One of three wrist motors in a robot's elbow drives a hollow shaft through this pinion, in a crowded grease-filled gearbox. From the motor's flange face, its 19 mm shaft has a shoulder at 4 mm and ends at 55 mm, with a 6 mm key, an M6 centre thread and a 28 × 5 mm end washer. The mating gear, 30 teeth of module 2, lies from 45 to 59 mm on an axis 54 mm away. On that same axis another gear, also 30 teeth of module 2 and 64 mm across, turns from 25 to 40 mm, and a large gear sweeps past the shaft's end at 67 mm. Motor and pinion go in together through a 56 mm hole. Peak torque is 14.7 N m, top speed 4,500 rpm; 300 a year.

Centres of 54 mm and a 30-tooth gear leave 24 teeth, 52 mm over the tips, which pass the 56 mm hole. On the way in they also slide through the teeth of the 64 mm gear, which mesh with them at the same 54 mm, so the teeth must be lined up at each gear in turn. The peak tooth force is only 14.7/0.024 = 610 N, so room sets the shape, not strength.

The teeth run from 44 to 60 mm, 1 mm past the gear on each side, which forgives small errors in depth. They can't start much sooner, or they would stay in mesh with the 64 mm gear, which another motor drives, and tie it to the mating gear: to run clear of it, radii of 32 and 26 mm would need 58 mm of centres. So a slim hub of 33 mm runs back to the shaft's shoulder and clears that gear by 5.5 mm. At the other end the washer reaches 65 mm, 2 mm short of the large gear.

16MnCr5 is hobbed, case-hardened and ground, for wear and quiet running. The bore has a keyway 2.8 mm deep.

The part in build123d (millimetres):

```python
"""J5 pinion."""

import math
from typing import NamedTuple
from build123d import *

def spin(angle):
    return Rot(0, 0, angle)


def polar(radius, *angles):
    return tuple((radius * math.cos(math.radians(a)), radius * math.sin(math.radians(a))) for a in angles)


def circle(count, radius, start=0):
    return polar(radius, *(start + 360 * k / count for k in range(count)))


PITCH = {3: 0.5, 4: 0.7, 5: 0.8, 6: 1, 8: 1.25, 10: 1.5, 12: 1.75, 14: 2, 16: 2}


class Bolts(NamedTuple):
    """Screws or dowels across a joint face, whose z points to their heads. grip: how much of their length lies above that face."""

    face: Location
    points: tuple
    size: int
    length: float
    grip: float

    @property
    def thread(self):
        return math.ceil(self.length - self.grip + 2 * PITCH[self.size])

    @property
    def drilled(self):
        return math.ceil(self.thread + 2 * PITCH[self.size])

    def within(self, frame):
        return self._replace(face=frame.inverse() * self.face)

    def places(self, z=0):
        return [self.face * Pos(x, y, z) for x, y in self.points]

    def heads(self, *frames):
        return [frame * place for frame in frames for place in self.places(self.grip)]

    def single(self, k):
        """One of them alone, as seen from the first."""
        (x, y), (u, v) = self.points[0], self.points[k]
        return self._replace(face=self.face * Pos(x, y), points=((u - x, v - y),))


class Turned(NamedTuple):
    """Outer and inner contour as (radius, z), both rising, and grooves as (floor diameter, from, to)."""

    outside: tuple
    inside: tuple
    grooves: tuple = ()


def stepped(z, *steps):
    """A contour from z through steps of (diameter, up to z)."""
    starts = (z, *(to for _, to in steps))
    return tuple(p for (d, to), start in zip(steps, starts) for p in ((d / 2, start), (d / 2, to)))


def contour(outside, inside=None, grooves=(), edge=0.5):
    """A turned section with its outer corners and bore mouths chamfered."""
    inside = inside or ((0, outside[0][1]), (0, outside[-1][1]))
    loop, sides = [Vector(p) for p in (*outside, *inside[::-1])], ([], [])
    for k, p in enumerate(loop):
        a, b = loop[k - 1] - p, loop[(k + 1) % len(loop)] - p
        size = min(edge, 0.4 * a.length, 0.4 * b.length)
        sharp = p.X > 0 and b.normalized().cross(a.normalized()).Z > 0.99
        sides[k >= len(outside)].extend((q.X, q.Y) for q in ((p + a.normalized() * size, p + b.normalized() * size) if sharp else (p,)))
    return Turned(tuple(sides[0]), tuple(sides[1][::-1]), grooves)


class Gear(NamedTuple):
    module: float
    teeth: int
    start: float
    end: float
    bore: float
    key: tuple = ()  # width, and depth in the hub

    @property
    def tip(self):
        return self.module * (self.teeth + 2)


class Plug(NamedTuple):
    """An angled servo plug, and the threaded socket that it goes over."""

    socket: float
    pitch: float
    socket_high: float
    d: float
    high: float
    long: float


M23, M40 = Plug(23, 1, 12, 27, 25, 96), Plug(40, 1.5, 16, 46, 38, 120)


class Motor(NamedTuple):
    """An AC servo: flange face on z = 0, shaft toward +z, sockets toward +x."""

    name: str
    kilograms: float
    side: float
    length: float
    flange: float
    pilot: float
    bolt_circle: float
    bolt: int
    shaft: float
    reach: float
    key: tuple
    end_thread: int
    plugs: tuple = (M23, M23)  # power, encoder

    @property
    def bearing(self):
        return self.shaft + 5, 2 * self.shaft + 10, round(0.11 * self.side)

    @property
    def oil_seal(self):
        return self.shaft + 5, self.shaft + 17, 7

    @property
    def o_ring(self):
        return round(self.pilot) + 4

    def bolts(self, face, length):
        return Bolts(face, circle(4, self.bolt_circle / 2, 45), self.bolt, length, self.flange)


FLOOR = Location()
BACKLASH = 0.04  # of a mesh, in modules; each gear takes half
LARGE = Motor("AC servo motor 4.5 kW 400 V, 28 N m at 1500 rpm, 71 N m peak, 3600 rpm at most, 24 V brake of 44 N m, 17-bit absolute encoder, thermal protector, oil seal", 22, 180, 290, 18, 114.3, 200, 12, 35, 55, (10, 3.3), 8, (M40, M23))
LONG = Motor("AC servo motor 1.5 kW 400 V, 4.9 N m at 3000 rpm, 14.7 N m peak, 4500 rpm at most, 24 V brake of 7.8 N m, 17-bit absolute encoder, thermal protector, oil seal", 6.6, 100, 238, 10, 80, 115, 8, 19, 55, (6, 2.8), 6)
PILOT_DEPTH = 4  # of a motor's seat, as far as the shaft's shoulder stands out
J1_PINION = Gear(3, 20, 42, 66, LARGE.shaft, LARGE.key)
J4_PINION = Gear(2, 32, 66, 86, LONG.shaft, LONG.key)
J5_PINION = Gear(2, 24, 44, 60, LONG.shaft, LONG.key)
J6_PINION = Gear(2, 24, 24, 41, LONG.shaft, LONG.key)
J1_PINION_BLANK, J4_PINION_BLANK, J5_PINION_BLANK, J6_PINION_BLANK = (
    contour(stepped(PILOT_DEPTH, (g.bore + 14, g.start), (g.tip, g.end)), stepped(PILOT_DEPTH, (g.bore, g.end))) for g in (J1_PINION, J4_PINION, J5_PINION, J6_PINION)
)


def revolved(face, points):
    """A solid of revolution about the face's z through (radius, z); a third number rounds that corner."""
    with BuildPart() as solid:
        with BuildSketch(Plane.XZ) as section:
            with BuildLine():
                Polyline(*[p[:2] for p in points], close=True)
            make_face()
            for p in points:
                if len(p) > 2:
                    fillet(section.vertices().sort_by_distance((p[0], p[1], 0))[0], p[2])
        revolve(axis=Axis.Z)
    return solid.part.moved(face)


def cut(*tools):
    add(list(tools), mode=Mode.SUBTRACT)


def turn(shape):
    """Starts a piece from its turned section."""
    add(revolved(FLOOR, (*shape.outside, *shape.inside[::-1])))
    for d, start, end in shape.grooves:
        cut(revolved(FLOOR, stepped(start, (d, end)) + stepped(start, (d + 8, end))[::-1]))


def hub_keyway(d, key, start, end):
    cut(Solid.make_box(d / 2 + key[1], key[0], end - start, Plane((0, -key[0] / 2, start))))


def half_tooth(module, teeth, radius):
    """Half the angle of a 20 degree involute tooth at that radius."""
    pressure, base = math.radians(20), module * teeth / 2 * math.cos(math.radians(20))
    roll = math.acos(min(base / radius, 1))
    return math.degrees((math.pi - BACKLASH) / (2 * teeth) + math.tan(pressure) - pressure - math.tan(roll) + roll)


def tooth_gaps(gear):
    """The gaps of a spur gear that has a tooth on +x."""
    pitch = gear.module * gear.teeth / 2
    root, tip, foot = pitch - 1.25 * gear.module, pitch + 1.2 * gear.module, max(pitch * math.cos(math.radians(20)), pitch - 1.25 * gear.module)
    flank = [(r, half_tooth(gear.module, gear.teeth, r)) for r in (foot, 0.55 * foot + 0.45 * tip, tip)]
    lower, upper = [polar(r, a)[0] for r, a in flank], [polar(r, 360 / gear.teeth - a)[0] for r, a in flank]
    floor = polar(root, flank[0][1], 360 / gear.teeth - flank[0][1]) if foot > root else ()
    with BuildSketch() as gap:
        with BuildLine():
            ThreePointArc(*lower)
            ThreePointArc(*upper)
            Line(lower[2], upper[2])
            Polyline(lower[0], *floor, upper[0])
        make_face()
    groove = Solid.extrude(gap.face(), (0, 0, gear.end - gear.start))
    return [groove.moved(Pos(0, 0, gear.start) * spin(360 * k / gear.teeth)) for k in range(gear.teeth)]


def spur(blank, gear):
    """Starts a piece as a spur gear, with its keyway if it has one."""
    turn(blank)
    cut(*tooth_gaps(gear))
    if gear.key:
        hub_keyway(gear.bore, gear.key, blank.inside[0][1], gear.end)


blank = J5_PINION_BLANK
teeth = J5_PINION

with BuildPart() as gear:
    spur(blank, teeth)

result = gear.part
```
